Please design the idler that links two 24-tooth spur gears in the wheel drive of a small pipe robot. Those gears are module 0.5, 20° pressure angle and 4 mm wide, and each sits 16.0 mm from the idler's axis.

The idler turns freely on a fixed steel pin of Ø4, inside a nylon channel 4.5 mm wide. The pin is pushed through it from the side after the gear has been laid in place, by feel.

The worst case is 0.05 N m on one 24-tooth gear, a tooth force of 8.3 N, in either direction. Those gears run at 46 rpm. The channel is greased but damp, and is not opened in normal service. We use 80 idlers a year.

The centre distance settles the tooth count: 16 mm at module 0.5 is 64 teeth for the pair, so the idler has 40. Its pitch circle is 20 mm, 21 mm over the teeth, and it turns at 46 × 24 / 40 = 27.6 rpm.

Acetal runs well on greased steel and does not rust. At 4 mm wide, to match its partners, the root stress is about 8.3 / (4 × 0.5 × 0.39) = 11 MPa, far below its yield of about 65. Eighty a year would not pay for a mould, so the blanks are turned, reamed and hobbed.

The width leaves 0.25 mm on each side in the channel. The teeth are thinned by 0.06 mm for backlash. The bore is round, 4.07 mm, for 0.07 mm of play on the pin. Both its mouths are countersunk by 0.3 mm, so the pin finds its way in and the gear fits either way round.

CAD program (CadQuery, mm):

```python
"""Large gear."""

from math import acos, cos, degrees, pi, radians, sin, tan
import cadquery as cq

LEAD_IN = 0.3
MODULE, PRESSURE_ANGLE, BACKLASH = 0.5, 20, 0.06
LARGE_TEETH = 40
GEAR_W = 4
PIN_D = 4
RUNNING = 0.07


def polar(r, angle):
    return r * cos(radians(angle)), r * sin(radians(angle))


def half_tooth(r, pitch_r):
    """Half the angle that an involute tooth covers at radius r."""
    base_r = pitch_r * cos(radians(PRESSURE_ANGLE))
    involute = lambda radius: tan(a := acos(min(base_r / radius, 1))) - a
    return degrees((pi * MODULE / 2 - BACKLASH) / (2 * pitch_r) + involute(pitch_r) - involute(r))


def spur_section(teeth):
    """A spur gear's outline, with a tooth on +x."""
    pitch_r = MODULE * teeth / 2
    root_r, tip_r = pitch_r - 1.25 * MODULE, pitch_r + MODULE
    start_r = root_r + 0.55 * MODULE
    at = lambda r, side, n: polar(r, 360 * n / teeth + side * half_tooth(r, pitch_r))
    section = cq.Workplane("XY").moveTo(*at(start_r, -1, 0))
    for k in range(teeth):
        section = (
            section.threePointArc(at(pitch_r, -1, k), at(tip_r, -1, k))
            .threePointArc(at(tip_r, 0, k), at(tip_r, 1, k))
            .threePointArc(at(pitch_r, 1, k), at(start_r, 1, k))
            .threePointArc(at(root_r, 0, k + 0.5), at(start_r, -1, (k + 1) % teeth))
        )
    return section.close()


teeth = LARGE_TEETH
bore_d = PIN_D + RUNNING

gear = (
    spur_section(teeth)
    .extrude(GEAR_W / 2, both=True)
    .faces(">Z")
    .workplane(origin=(0, 0, 0))
    .hole(bore_d)
)

# Lead-in at both mouths of the bore
gear = (
    gear.edges(cq.selectors.BoxSelector((-PIN_D, -PIN_D, -GEAR_W), (PIN_D, PIN_D, GEAR_W)))
    .edges("%CIRCLE")
    .chamfer(LEAD_IN)
)

result = gear
```
